- Cross beam of the trolley that carries a reach truck's mast. The reach cylinder pushes and pulls the trolley through it.
- Datum: x rearward from the load axle with the mast in mid-travel, y from the centreline, z from the ground.
- Welded between two upright side plates whose inner faces are at y = ±285.
- Two lugs for the cylinder are welded to its rear face, at x = 121. They are centred at y = ±25 and z = 148, with feet 70 mm high.
- A cable trough 129 mm wide is welded to the same face at y = −108, with its floor at z = 95.
- The wire of the draw-wire sensor that measures the reach is fastened to the same face at y = 120, z = 315.
- A moving mast tie passes in front, up to x = 97.
- The truck's floor frame begins at z = 341; stay 85 mm off the ground.
- Cylinder: 50 mm bore, up to 120 bar, so 23.6 kN.
- 200 a year.

The cylinder pushes in the middle and the side plates hold the ends, so this is a plate in bending. Taking the ends as hinged, 11.8 kN at each lug, 260 mm from its side plate, gives 3.07 kN m. On 234 × 19 mm of S355 that is 217 MPa, if the whole height works. The welded ends bring it down further. A 12.7 mm plate would reach nearly 490 MPa on the same sum and yield.

I make it as tall as is useful, from z = 95 to 329. That leaves 12 mm under the floor frame and gives long welds to the side plates, which it also keeps square. At rest its front face is 5 mm behind the passing tie. At full push the 19 mm plate bows towards the tie, by 3.2 mm if the ends are taken as hinged, which leaves about 1.8 mm.

It is a laser-cut rectangle with one hole, an M5 thread 12 mm deep in its rear face at y = 120, z = 315. Without it the sensor's wire would have nothing to hold it. The hole is blind, so that no screw can come out towards the passing tie. The lugs and trough are welded on, so a folded or boxed beam would add work and gain nothing needed here.

The model, in CadQuery:

```python
"""Trolley beam."""

import cadquery as cq

T19 = 19.05
FLOOR_Z = 360
LEG_Y = 366
SILL_Z = FLOOR_Z - T19
RAIL_WALL = 18
ROLLER_W = 32
ROLLER_PLAY = 2
STUB_NECK = 10
ROLLER_ROOM = RAIL_WALL + ROLLER_PLAY + ROLLER_W + STUB_NECK
OUTER_Y = LEG_Y - ROLLER_ROOM
TROLLEY_X = 102
MAST_FOOT = 95
REACH_WIRE_Y = 120
REACH_WIRE_Z = 315

result = (
    cq.Workplane("YZ", origin=(TROLLEY_X, 0, (MAST_FOOT + SILL_Z - 12) / 2))
    .rect(2 * (OUTER_Y - T19), SILL_Z - 12 - MAST_FOOT)
    .extrude(T19)
    .faces(">X")
    .workplane(origin=(TROLLEY_X + T19, REACH_WIRE_Y, REACH_WIRE_Z))
    .hole(5, 12)  # M5 thread for the reach sensor's wire
)
```
